A slotted hub has to be squeezed onto a servo motor's 22 mm shaft, and released again in the field with one hand key. Design the ring that does it, with z = 0 at its middle.

The hub is 26.98 mm outside with four fingers 2.5 mm thick. They thicken at a step at z = −9 and are stiff near it; a circlip stands at z = 9.2. The key is 6 mm and comes in through a fixed hole, square to the axis, at z = 0 and 22 mm off centre, so the M8 cap screw must lie on that line.

Around the collar there is a 70 mm bore up to z = −7 and a 102 mm one beyond. It must hold 70 N m at peak and turns at 3,000 rpm. The space is dry but may see damp air. 1,500 a year.

One screw across one slit gives a clamp that a single key can work. The collar is turned from C45 bar, 62 mm across and 18 mm wide, to fill the length between step and circlip. Flat, screw hole and 2 mm slit are milled in one clamping, and blackening protects it.

At 38 N m the M8 screw, class 12.9 since an 8.8 one would yield, pulls 23.8 kN. It sits 22 mm from the axis and the unslit side bends about 20.5 mm beyond it, so the bore is squeezed with 23.8 × 42.5/20.5 = 49 kN. On the 22 mm shaft that grips with about 160 N m if the pressure sits on two lines, and more if it is even, less what bending takes.

The first 3 mm of the bore open to 29 mm, so no force is wasted where the fingers are stiff. The screw's head rests in a pocket open to the rim, and the screw holds in 12 mm of thread beyond the slit. A flat opposite, 27.5 mm from the axis, offsets the metal lost at slit and pocket.

The model, in build123d:

```python
"""Clamp collar."""

from build123d import *

EDGE = 0.3  # broken edges
LEAD = 0.5  # lead-in of bores, spigots and journals
CLEARANCE_HOLE = {5: 5.5, 6: 6.6, 8: 9}
COUNTERBORE = {6: 11, 8: 14}
CLAMP_OFFSET = 22
COLLAR_D, COLLAR_BORE, COLLAR_W, COLLAR_SLIT = 62, 27, 18, 2
CLAMP_SCREW = 8
CLAMP_HEAD_X = 12
COLLAR_RELIEF_D, COLLAR_RELIEF_L = 29, 3  # keeps the grip off the roots of the hub's fingers
BALANCE_FLAT_Y = 27.5  # offsets the slit and the pocket
ON_Z = (Align.CENTER, Align.CENTER, Align.MIN)


class Round(float):
    """A corner's radius, where a plain number is its chamfer."""


def broken_corner(corners, k):
    """The (radius, z) points that stand for corner k: itself, or the two ends of its chamfer or round."""
    d, z, *size = corners[k]
    if not size:
        return [(d / 2, z)]
    sides = [Vector((other[0] - d) / 2, other[1] - z).normalized() * size[0] for other in (corners[k - 1], corners[(k + 1) % len(corners)])]
    return [(d / 2 + side.X, z + side.Y) for side in sides]


def half_section(*corners):
    """Half the section of a turned piece, from corners (diameter, z) or (diameter, z, chamfer or Round)."""
    rounds = [c for c in corners if isinstance(c[-1], Round)]
    points = [p for k, c in enumerate(corners) for p in ([(c[0] / 2, c[1])] if c in rounds else broken_corner(corners, k))]
    with BuildSketch(Plane.XZ) as section:
        with BuildLine():
            Polyline(*points, close=True)
        make_face()
        for d, z, radius in rounds:
            fillet(section.vertices().sort_by_distance((d / 2, z, 0))[0], radius)
    return section.sketch


half = COLLAR_W / 2
section = half_section(
    (COLLAR_BORE, COLLAR_RELIEF_L - half, LEAD), (COLLAR_RELIEF_D, COLLAR_RELIEF_L - half), (COLLAR_RELIEF_D, -half, EDGE),
    (COLLAR_D, -half, LEAD), (COLLAR_D, half, LEAD), (COLLAR_BORE, half, LEAD))
with BuildPart() as collar:
    revolve(section, Axis.Z)
    split(bisect_by=Plane.XZ.offset(-BALANCE_FLAT_Y))
    Box(COLLAR_SLIT, COLLAR_D, COLLAR_W, align=(Align.CENTER, Align.MAX, Align.CENTER), mode=Mode.SUBTRACT)
    with Locations(Location((0, -CLAMP_OFFSET, 0), (0, 90, 0))):
        Hole(CLAMP_SCREW / 2)
        Cylinder(CLEARANCE_HOLE[CLAMP_SCREW] / 2, CLAMP_HEAD_X, align=ON_Z, mode=Mode.SUBTRACT)
    with BuildSketch(Plane.YZ.offset(CLAMP_HEAD_X)):  # pocket for the screw's head, open to the rim
        SlotCenterPoint((-COLLAR_D / 2, 0), (-CLAMP_OFFSET, 0), COUNTERBORE[CLAMP_SCREW])
    extrude(amount=COLLAR_D / 2, mode=Mode.SUBTRACT)

result = collar.part
```
